If a robot's vertical shaft runs down too far, a collar on it must land on something solid. That something is yours: it carries a rubber ring, 25 × 17 × 8 mm, whose lower face belongs 110 mm above the datum.

The datum is the top of a fixed bearing flange, 54 mm across, with six M3 screw holes on a 48 mm circle. Inside it turns a nut, whose 32 mm sleeve ends level with the datum and whose 28 mm tail stands 10 mm proud. The 16 mm shaft slides and turns through the middle. Ring and shaft pass through a 28 mm hole in a plastic boss, 112.5 to 115 mm above the datum, which must not be touched. The blow is 6 J, with 4 kN at its peak, straight down. Make 500 a year.

The blow has to go straight down into the fixed flange, past a turning nut. That suggests a slim tube with a bell at its foot, turned from 6061 bar.

The tube matches the ring at 25 mm outside. An 18 mm bore leaves 1 mm round the shaft. Its 236 mm² carry 4 kN at 17 MPa.

The tube is 116 mm high, since a ring at 110 mm would touch the boss. In the boss's hole it would have 1.5 mm free all round at rest, but not under the blow. 6 J with a peak of 4 kN squeeze it by 3 mm, from 8 to 5. Its 264 mm² then swell to 422, and shaft and hole leave only 415 between them, so it would press on the boss, and the collar would come down to the boss's top. At 116 mm the ring's lower face is 1 mm above the boss, and the collar stops 6 mm above it. Only tube and shaft pass through the hole, and the tube keeps its 1.5 mm all round under the blow.

This misses the 110 mm asked for by 6 mm. The ring can't stand there and leave the boss untouched, so the lead engineer has to agree to the new height. It also costs 6 mm of travel, unless the shaft grows by as much and carries its collar 6 mm higher, which is asked of the shaft's designer.

At the foot, the bell is 33 mm inside and 12 mm deep before it narrows, so it clears the nut's tail by 2.5 mm at the side and 2 mm above, and the sleeve by 0.5 mm at the side. Both cones run at 45°, and the wall never gets thinner than the tube's 3.5 mm.

The foot is 58 mm across and 4 mm thick, with six holes for the flange's screws. A 1.5 mm lip round the flange centres it. The ring is glued on top.

The model, in CadQuery:

```python
"""Stop tube."""

import cadquery as cq

CLEAR = {3: 3.4}
LEAD_IN = 0.5
NUT_FLANGE, NUT_FLANGE_HIGH, NUT_PCD = 54, 5, 48
OUTER_HIGH = 24
NUT_SEAT = 18  # this and TUBE_Z are heights above the underside of the robot's arm; the tube itself has z = 0 at the datum
HOUSING_HIGH = 73
BOSS_TOP = 187
TUBE_D, TUBE_BORE = 25, 18
TUBE_FOOT, TUBE_FOOT_HIGH, TUBE_LIP = 58, 4, 1.5
TUBE_BELL, TUBE_BELL_BORE, TUBE_BELL_HIGH = 40, 33, 12
BUFFER_THICK, BUFFER_PROUD = 8, 9  # all of it stands above the boss, with 1 mm to spare, so that it can swell
TUBE_Z = NUT_SEAT + HOUSING_HIGH + NUT_FLANGE_HIGH
TUBE_LONG = OUTER_HIGH + BOSS_TOP + BUFFER_PROUD - BUFFER_THICK - TUBE_Z


def corners(profile):
    """Points (radius, z) of a turned profile of (diameter, z) or (diameter, z, chamfer)."""
    points, out = [cq.Vector(p[0] / 2, p[1]) for p in profile], []
    for k, p in enumerate(profile):
        sides = (points[k - 1], points[(k + 1) % len(points)])
        out += [points[k] + (s - points[k]).normalized() * p[2] for s in sides] if len(p) > 2 else [points[k]]
    return [(p.x, p.y) for p in out]


def turned(profile):
    return cq.Workplane("XZ").polyline(corners(profile)).close().revolve(360, (0, 0, 0), (0, 1, 0))


TUBE_PROFILE = [
    (NUT_FLANGE + 0.1, -TUBE_LIP, 0.3), (TUBE_FOOT, -TUBE_LIP, 0.3), (TUBE_FOOT, TUBE_FOOT_HIGH, LEAD_IN), (TUBE_BELL, TUBE_FOOT_HIGH), (TUBE_BELL, TUBE_BELL_HIGH + 2),
    (TUBE_D, TUBE_BELL_HIGH + 2 + (TUBE_BELL - TUBE_D) / 2), (TUBE_D, TUBE_LONG, 0.3), (TUBE_BORE, TUBE_LONG, 0.3), (TUBE_BORE, TUBE_BELL_HIGH + (TUBE_BELL_BORE - TUBE_BORE) / 2),
    (TUBE_BELL_BORE, TUBE_BELL_HIGH), (TUBE_BELL_BORE, 0), (NUT_FLANGE + 0.1, 0)]

nut_bolts = cq.Workplane("XY").polarArray(NUT_PCD / 2, 0, 360, 6).circle(CLEAR[3] / 2).extrude(TUBE_FOOT_HIGH)

result = turned(TUBE_PROFILE).cut(nut_bolts)
```
